- In a crawler's camera lift, this bar joins the end of a crank to the middle of a lifting link. One works on each side.
- Pivot centres: 36 mm apart.
- Crank end: a shoulder screw, 8 mm shoulder, is fixed in the crank. Its head is 13 across and 3 high. It runs in a flanged plastic bush, 10 mm outside.
- Link end: a similar screw comes through the link from outside, with 7 mm of M6 thread, and has to be held here.
- The crank's face and the link's face are 10 mm apart. Each bush flange takes 1 mm of that. The link sweeps past the crank's pivot.
- With the lift folded, a flat base lies 9.5 mm below the link pivot.
- Force: 620 N, or 1,240 N if one side takes it all.
- Wet, gritty; 240 a year.

Two 1 mm bush flanges leave 8 mm for thickness. The base, 9.5 mm below the pivot, limits the end radius, so I take 8 mm: a bar 16 wide with round ends, and 1.5 mm of clearance.

At the crank end the link passes close by, so the screw's head must not stand out. A 13.6 mm counterbore, 3 deep, hides it. Below it a 10 mm hole takes the bush. This is the smallest section: (16 - 13.6) x 3 + (16 - 10) x 5 = 37 mm². If one bar carries all 1,240 N, the straight pull alone makes 33 MPa here.

The other end is a plain M6 thread right through, which alone holds an overhung pivot screw. I want steel threads there, and sewage asks for stainless, so the bar is 316. It is milled from flat stock, with all holes drilled from one side.

The threaded end is the most stressed, because the link's pull also bends the bar. It acts at the middle of the link's bush, 3.5 mm outside the bar's face and so 7.5 mm from the middle of its thickness: 1,240 x 7.5 = 9,300 N mm. Across the threaded hole, (16 - 6) x 8² / 6 = 107 mm³, which gives 87 MPa. The straight pull over 80 mm² adds 16. That makes 103 MPa, half the 205 MPa at which annealed 316 yields.

The part in CadQuery (millimetres):

```python
"""Coupler."""

import cadquery as cq

LINK_T = 8
COUPLER_L = 36
COUPLER_W = 16
PIVOT_HEAD_D = 13
PIVOT_HEAD_H = 3
BUSH_D = 10

coupler = (
    cq.Workplane("XY")
    .center(COUPLER_L / 2, 0)
    .slot2D(COUPLER_L + COUPLER_W, COUPLER_W)
    .extrude(LINK_T)
)

# The counterbore for a pivot screw's head, and the seat of its bush.
coupler = (
    coupler.faces(">Z")
    .workplane(origin=(0, 0, LINK_T))
    .cboreHole(BUSH_D, PIVOT_HEAD_D + 0.6, PIVOT_HEAD_H)
)

coupler = (
    coupler.faces(">Z")
    .workplane(origin=(COUPLER_L, 0, LINK_T))
    .hole(6)
)

result = coupler
```
